- Role: one of two lengthwise beams that carry a scissor lift's 12 mm steel base plate between its pivots in a driverless rack carrier.
- Datum: lift centre at ground level; x rearward, z up.
- Base plate: top at z 50, x −140 to 140. Beside the lift's middle it is 168 mm wide.
- Rear pivot: 16 mm pin at x 200, z 85, 77 mm off the middle, in a lined bush 18 mm outside and 12 long, between lugs 13 mm apart. A cross tube below has its top at z 59.
- Front pivot: pin at x −200, z 135. Two ears, one on each face of the beam, reach it; each needs 28 mm of lap from x −174 back. A swing link fills x −216 to −184.
- The lift's yoke passes over at x −95 to −44, its underside at z 74.8 at the lowest.
- Two limit switches stand at z 93, x −6.5 and 104.8, each on two M3 screws 18 mm apart.
- Load: 5.2 kN, up to 3.3 kN at one pivot.
- 400 a year.

The beam has to rise from the plate to a pin at 85 behind and another at 135 in front, and duck under the yoke between them. A profile cut from 12 mm S355 does that in one piece and fits the 13 mm fork.

The foot is 272 mm long and welded to the base. The top is level at 93 for the switches, with four tapped M3 holes. Under the yoke it dips to 73, which leaves 1.8 mm. That is the weak place: 3.3 kN × 130 mm = 429 N m. With its half of the base plate, less milling and holes, the section has about 3,500 mm³, so 123 MPa, without counting the yoke.

The tail's eye is 32 mm high and passes 10 mm over the tube. The nose climbs to 157 and gives the ears a broad face, 10 mm short of the swing link.

The bush's seat is drilled and reamed after welding, so that both beams share one pivot line.

The model, in CadQuery:

```python
"""Side beam. It carries the lift base from pivot to pivot, and dips under the yoke.

Drawn flat: x is the brief's x, y is its z, the height above the ground, and z runs through the thickness.
"""

from math import radians, sin, sqrt, tan
import cadquery as cq

PITCH = {3: 0.5, 4: 0.7, 5: 0.8, 6: 1, 8: 1.25, 10: 1.5}
LEAD_IN = 0.5
TUBE_X = 200
LUG_Z = 85
LUG_R = 16
STROKE = 60
LINK_L = 172
LINK_LOW = 30
LINK_T = 12
PIN_BUSH = 18
BASE_Z = 38
BASE_T = 12
BASE_FACE = BASE_Z + BASE_T
BEAM_END = 136
BEAM_TOP = 93
BEAM_DIP = 73
BEAM_HEAD = 157
BEAM_HEAD_X = -174
PIVOT_X = -70
LINK_RISE = LINK_L * sin(radians(LINK_LOW))
CLEVIS_L = 50
YOKE_BACK = -95
YOKE_FRONT = -44
SWITCH_SCREWS = (-9, 9)
SWITCH_THREAD = 10
SWITCH_TRIP = 1.5


def bar_x(lift):
    """Where the cross bar stands at a height of the lift."""
    return PIVOT_X + sqrt(LINK_L**2 - (LINK_RISE + lift) ** 2)


LIMIT_X = [round(bar_x(STROKE + SWITCH_TRIP) - CLEVIS_L / 2, 1), round(bar_x(-SWITCH_TRIP) + CLEVIS_L / 2, 1)]  # they sense the cross bar's end across a gap of 2


def tapped(d, depth):
    """A blind tapped hole, down from y = 0, with its drill's run-out."""
    core, drilled = (d - PITCH[d]) / 2, depth + 1.5 * PITCH[d]
    return (
        cq.Workplane("XY")
        .polyline([(0, 0), (d / 2, 0), (d / 2, -depth), (core, -depth), (core, -drilled), (0, -drilled - core * tan(radians(20)))])
        .close()
        .revolve(360, (0, 0, 0), (0, 1, 0))
    )


def bore(d, length):
    """A bore up from z = 0, with a lead-in at each mouth."""
    r = d / 2
    return (
        cq.Workplane("XZ")
        .polyline([(0, 0), (r + LEAD_IN, 0), (r, LEAD_IN), (r, length - LEAD_IN), (r + LEAD_IN, length), (0, length)])
        .close()
        .revolve(360, (0, 0, 0), (0, 1, 0))
    )


def lug(corners, pin, d, thickness):
    """A plate through corners (x, y) or (x, y, radius), with a bore at pin."""
    plate = cq.Workplane("XY").polyline([corner[:2] for corner in corners]).close().extrude(thickness)
    for x, y, *radius in corners:
        if radius:
            plate = plate.edges(cq.selectors.NearestToPointSelector((x, y, thickness / 2))).fillet(radius[0])
    return plate.cut(bore(d, thickness).translate((*pin, 0)))


LIMIT_SCREWS = [(x + k, BEAM_TOP, LINK_T / 2) for x in LIMIT_X for k in SWITCH_SCREWS]

under, top = LUG_Z - LUG_R, LUG_Z + LUG_R
tail = [(BEAM_END, BASE_FACE), (170, under, 20), (TUBE_X + LUG_R, under, LUG_R - 1), (TUBE_X + LUG_R, top, LUG_R - 1), (170, top, 20), (150, BEAM_TOP, 20)]
dip = [(-28, BEAM_TOP, 6), (YOKE_FRONT + 4, BEAM_DIP, 6), (YOKE_BACK - 5, BEAM_DIP, 6)]
nose = [(-132, BEAM_HEAD, 10), (BEAM_HEAD_X, BEAM_HEAD, 6), (BEAM_HEAD_X, 105, 20), (-BEAM_END, BASE_FACE)]
beam = lug(tail + dip + nose, (TUBE_X, LUG_Z), PIN_BUSH, LINK_T)
for spot in LIMIT_SCREWS:
    beam = beam.cut(tapped(3, SWITCH_THREAD).translate(spot))

result = beam
```
